A wheeled cart carries two robot arms on a 10 mm steel deck, and this cross member holds the deck up near the arms, between two lengthwise rails of 40 x 40 mm whose inner faces are 640 mm apart and whose tops are level with its own. Through each rail, at half its height, comes one M10 screw that reaches 17 mm past the inner face; the deck is held down by two M6 screws, 78 mm to either side of the member's middle and on its centre line. Arms, brackets and loads press down at mid-span with 1.3 kN, and with about twice that in a braked stop, indoors, and 50 are needed a year.

The member has to fill a 640 mm gap, take a screw in each end and hold two M6 screws from above. Slotted 40 x 40 profile in 6063-T6 does all three with little work: it is sawn to 640 mm, and its 8.5 mm core is tapped M10, 22 mm deep, at both ends. That leaves room beyond the 17 mm of screw.

The deck's screws go into nuts in the upper slot. They slide to 78 mm from the middle, so the bar needs no cross holes and the deck's hole tolerance along it doesn't matter.

With 2.6 kN at mid-span the bending moment is 2,600 × 0.64 / 4 = 416 N m. The section modulus is about 7,000 mm³, which gives 60 MPa, well below the alloy's yield. The same section as the rails beside it also brings the tops level without packing.

CAD program (OpenSCAD, mm):

```openscad
// Middle rail.

$fn = 96;
eps = 0.01;

CART_W = 800;
BAR = 40;  // 40 x 40 profile with 8 mm slots
BAR_CORE = 8.5;
BAR_EDGE = 1.5;
BAR_SLOT = [[4.1, 20], [4.1, 15.7], [10, 15.7], [10, 12.5], [5.3, 7.8]];
LEG_X = (CART_W - BAR) / 2;
LONG_RAIL_X = LEG_X - BAR;
length = 2 * LONG_RAIL_X - BAR;
TAP_D = 10;  // M10 in both ends
TAP_DEPTH = 22;

function bar_outline() =
    let (
        half = BAR / 2,
        right = concat([[half - BAR_EDGE, half]], BAR_SLOT),
        left = [for (i = [len(right) - 1 : -1 : 0]) [-right[i].x, right[i].y]],
        side = concat(right, left)
    )
    [for (t = [[1, 0], [0, 1], [-1, 0], [0, -1]], p = side)
        [p.x * t[0] - p.y * t[1], p.x * t[1] + p.y * t[0]]];

module bar_profile() {
    difference() {
        polygon(bar_outline());
        circle(d = BAR_CORE);
    }
}

// A bar lies along z from 0.
difference() {
    linear_extrude(height = length)
        bar_profile();

    translate([0, 0, -eps])
        cylinder(d = TAP_D, h = TAP_DEPTH + eps);
    translate([0, 0, length - TAP_DEPTH])
        cylinder(d = TAP_D, h = TAP_DEPTH + eps);
}
```
